Network cards in a server blade are pressed down onto locating pins and should then stay put without screws. Two clips hold each card, one at its front edge and one at its rear; a blade has four, which makes 80,000 a year.

Use the carrier's inner face, midway between two upstanding collars, as datum. The collars are 3.0 mm across, 0.9 mm high and 7.3 mm apart, parallel to the card's edge. The card's edge is 13.9 mm from the line through them. The card is 1.6 mm thick and its upper face lies 8.8 mm above the carrier. The carrier's sheet ends 10.3 mm (rear: 6 mm) from the collars, in a notch 17 mm wide.

A technician pushes the card in from above and bends the clip back with a finger to free it. It should survive many changes of card, in air up to 50 °C.

The clip has to snap over the card's edge and yield again by hand. It is stamped from hard stainless 301 strip, 0.3 mm thick, and bent across the grain with 1.2 mm inside radii.

A flat foot, 14 mm wide, drops over the two collars through 3.1 mm holes, and the collars are flared over it. The foot runs on past the carrier's edge, so its free end bends too and softens the clip.

The upright stands 15.2 mm from the collars, about 1 mm clear of the card. Above it the strip leans in at 45° and touches the card's upper edge at 8.8 mm, so it presses the card down and takes up play. The nose reaches about 1.3 mm over the card. Above it the strip leans out again, as a ramp for the card and a tab for the finger.

If only the upright bent, 1.3 mm would cause 3 x 190,000 x 0.3 x 1.3 / (2 x 10.3²) = 1,050 MPa, hence the hard strip.

The model, in OpenSCAD:

```openscad
// Card clip.

$fn = 96;
eps = 0.01;

THIN = 0.8;
CARRIER_Z = 1.2;
CARRIER_IN = CARRIER_Z + THIN;
CLIP_PITCH = 7.3;
CLIP_T = 0.3;
CLIP_W = 14;
COLLAR_D = 2.2;
CARD_Z = 10;
CARD_T = 1.6;

m = CLIP_T / 2;
card = CARD_Z + CARD_T / 2 - CARRIER_IN;
middle = [[-3.5, m], [15.2, m], [15.2, card - 1.3], [12.4, card + 1.5], [15.2, card + 6]];
last = len(middle) - 1;

// Bends are 4 * CLIP_T inside and 5 * CLIP_T outside
bend_r = 4.5 * CLIP_T;

function heading(a, b) = atan2(b.y - a.y, b.x - a.x);
function normal(angle) = [-sin(angle), cos(angle)];

// Arc that replaces corner p between a and b, moved by d to the left
function bend(a, p, b, d, r) =
    let (
        h1 = heading(a, p),
        h2 = heading(p, b),
        side = sign(h2 - h1),
        n1 = normal(h1),
        n2 = normal(h2),
        centre = p + (n1 + n2) * (side * r / (1 + n1 * n2)),
        steps = ceil(abs(h2 - h1) * $fn / 360)
    )
    [for (i = [0:steps]) centre + normal(h1 + (h2 - h1) * i / steps) * (d - side * r)];

// Middle line moved by d to its left, with round bends.
function skin(middle, d, r) = [
    middle[0] + d * normal(heading(middle[0], middle[1])),
    for (i = [1:last - 1]) each bend(middle[i - 1], middle[i], middle[i + 1], d, r),
    middle[last] + d * normal(heading(middle[last - 1], middle[last]))
];

module strip() {
    left = skin(middle, CLIP_T / 2, bend_r);
    right = skin(middle, -CLIP_T / 2, bend_r);

    rotate([90, 0, 90])
        linear_extrude(CLIP_W, center = true)
            polygon(concat(left, [for (i = [len(right) - 1:-1:0]) right[i]]));
}

// Cutter for both corners of the strip's end at p, which faces along angle
module round_corners(p, angle, t, r = 0.6) {
    translate([0, p.x, p.y])
        rotate([angle, 0, 0])
            for (side = [0, 1])
                mirror([side, 0, 0])
                    translate([CLIP_W / 2 - r, -r, 0])
                        linear_extrude(t + 2 * eps, center = true)
                            difference() {
                                square(r + eps);
                                circle(r);
                            }
}

module holes() {
    for (s = [-1, 1])
        translate([s * CLIP_PITCH / 2, 0, -eps])
            cylinder(d = COLLAR_D + THIN + 0.1, h = CLIP_T + 2 * eps);
}

difference() {
    strip();
    round_corners(middle[0], heading(middle[1], middle[0]), CLIP_T);
    round_corners(middle[last], heading(middle[last - 1], middle[last]), CLIP_T);
    holes();
}
```
